A robot's turret turns on a hollow reducer. Seven cables rise through the middle, and a fixed tube must keep them away from the gearing and its grease. Heights are from the step in the base on which the tube stands.

- Base: a 55 mm bore from 0 to 19 mm. Below the step the opening is 51 mm. Nothing else holds the tube.
- Cables: a bundle 46.1 mm across, which twists as the turret turns 170° each way.
- Reducer: a sleeve of 58 mm bore spins round the tube from 29 to 251 mm, at up to 700 rpm, and must not touch it.
- Turret: a lip seal for a 55 mm shaft sits from 252 to 262 mm and turns with the turret.
- A cable clamp begins at 276 mm.
- Quantity: 600 a year.

The cables set the inside and the seal sets the outside. A 48 mm bore leaves about 1 mm round the bundle, and the 55 mm outside suits the seal and clears the spinning sleeve by 1.5 mm all round. The wall between them is 3.5 mm.

Drawn C45 tube already has a usable bore, which stays as drawn. The outside is turned, with the tube held on a cone at the tailstock. Turning leaves a fine spiral that can carry grease past the seal's lip, so the band from 250 to 264 mm is then plunge-ground to 55 mm, with a roughness of Ra 0.2 to 0.8 µm. The lowest 24 mm are 0.08 mm over 55, which makes a press fit along the whole 19 mm seat, and the tube needs no flange or screws. A short taper brings it down to 55 above that.

At 270 mm long, the tube ends 8 mm above the seal and 6 mm below the clamp. The top has a 1 mm chamfer inside, for the cables, and a longer taper outside, for the seal's lip. A 1 mm chamfer outside would be too short and too steep: it would meet the lip at 53 mm and 45°, where a 55 mm seal needs about 51 mm and 15 to 25°, and the lip could fold as the turret is lowered over the tube. So the top 5.5 mm taper from 55 to 51 mm, at 20° to the axis; the taper begins 2.5 mm above the seal and leaves a 0.5 mm rim beside the inner chamfer.

CAD program (CadQuery, mm):

```python
"""Cable tube."""

import cadquery as cq

EDGE = 0.5
PRESS = 0.04  # the pressed end's radius is so much over its bore's

TUBE_D, TUBE_BORE, TUBE_FROM, TUBE_TO = 55, 48, 276, 546  # the last two are heights from the floor; the step is at 276, and the tube is drawn from 0 there
TAPER_D, TAPER_L = 51, 5.5  # the top's outside diameter and the taper's length: 20 degrees to the axis, to lead the seal's lip on
TUBE_L = TUBE_TO - TUBE_FROM

# A turned outline (r, z), listed anticlockwise, with its square edges chamfered
CABLE_TUBE = [
    (TUBE_BORE / 2, EDGE),
    (TUBE_BORE / 2 + EDGE, 0),
    (TUBE_D / 2 + PRESS - 1, 0),
    (TUBE_D / 2 + PRESS, 1),
    (TUBE_D / 2 + PRESS, 24),
    (TUBE_D / 2, 26),
    (TUBE_D / 2, TUBE_L - TAPER_L),
    (TAPER_D / 2, TUBE_L),
    (TUBE_BORE / 2 + 1, TUBE_L),
    (TUBE_BORE / 2, TUBE_L - 1),
]

result = cq.Workplane("XZ").polyline(CABLE_TUBE).close().revolve(360, (0, 0, 0), (0, 1, 0))
```
